- Guides one coil spring of a heavy vehicle's suspension and limits its travel both ways.
- Datum: the spring's lower seat, on its axis; z up.
- Below: a steel plate, 22 thick here, with an M16 thread through it.
- Spring: 82 inside, 181 long with the vehicle empty.
- Above: a carrier plate slides on the post through a 41 mm hole. Empty, its top is at z = 194 and the spring's upper seat in it at z = 181.
- The carrier may rise 4, to a washer held by an M16 screw, and sink 38, to a bought buffer ring 60 x 40 x 12.
- Per post: 35 kN down through the buffer at worst; 1.2 kN of pull when the vehicle hangs from a crane.
- Road dirt. It must come out with hand tools. 320 a year.

Both stops are set by lengths on one piece, so no shims are needed. The buffer's shoulder is at 181 - 38 - 12 = 131, and the top face at 194 + 4 = 198.

Below the shoulder the post is 60 in diameter, which carries the full width of the buffer and leaves 11 mm to the spring all round. Above it is 40, running free in the carrier's hole. At 35 kN the thick part sees only 17 MPa, even through its cross hole.

The foot is an M16 stud, 21 long, with a relief under the shoulder, 13 in diameter and 4 long, so that the collar seats flat. The 1.2 kN pull puts 9 MPa in that neck. An M16 thread, 36 deep, takes the top screw.

Everything is round about one axis, so it is turned from pre-hardened 42CrMo4 bar, with no heat treatment to bend it afterwards. A 12 mm cross hole in the collar takes a bar for tightening. Blackening suits the running fit, as it adds no thickness.

CAD program (FreeCAD, mm):

```python
"""Spring post. A buffer on its shoulder ends the bump, and its washer the droop; the stud is set with thread lock."""

import FreeCAD as App
import Part
from FreeCAD import Vector

PLATE = 25
TABLE_Z = 320
SEAT_DEPTH = 3
TABLE_TOP = TABLE_Z + PLATE
SLEW_W = 40
SLEW_STEP = 5
SLEW_Z = TABLE_TOP - SEAT_DEPTH
SEAT_Z = SLEW_Z + SLEW_STEP + SLEW_W - SEAT_DEPTH
SEAT_TOP = SEAT_Z + PLATE
SPRING_D = 122
SPRING_L = 181
DROOP, BUMP, BUFFER_H = 4, 38, 12  # a floor that is out of true by 16 moves each corner by 4
SPRING_POCKET, SPRING_Z = (SPRING_D + 3, 27), SEAT_TOP - SEAT_DEPTH
POST_D = 40
POST_COLLAR = 60
POST_THREAD = (16, 21)
POST_RELIEF = (13, 4)
POST_COLLAR_H = SPRING_L - BUMP - BUFFER_H
CARRIER_Z = SPRING_Z + SPRING_L - SPRING_POCKET[1]
CARRIER = (480, 410, 40)
CARRIER_TOP = CARRIER_Z + CARRIER[2]
END_THREAD = 36


def half_section(profile):
    """The section of a turned piece from its (diameter, z) corners."""
    points = [Vector(d / 2, 0, z) for d, z in profile]
    return Part.Face(Part.makePolygon(points + points[:1]))


POST_TOP = CARRIER_TOP + DROOP - SPRING_Z
TOMMY_HOLE = 12  # a bar through the collar tightens the post

(d, length), (neck, relief) = POST_THREAD, POST_RELIEF
post = half_section([(0, -length), (d - 3, -length), (d, 1.5 - length), (d, -relief), (neck, -relief), (neck, 0), (POST_COLLAR, 0), (POST_COLLAR, POST_COLLAR_H),
                     (POST_D, POST_COLLAR_H), (POST_D, POST_TOP - 1), (POST_D - 2, POST_TOP), (0, POST_TOP)]).revolve(Vector(0, 0, 0), Vector(0, 0, 1), 360)
post = post.cut(Part.makeCylinder(16 / 2, END_THREAD, Vector(0, 0, POST_TOP - END_THREAD)))
post = post.cut(Part.makeCylinder(TOMMY_HOLE / 2, POST_COLLAR, Vector(0, POST_COLLAR / 2, POST_COLLAR_H / 2), Vector(0, -1, 0)))

result = post
Part.show(result)
```
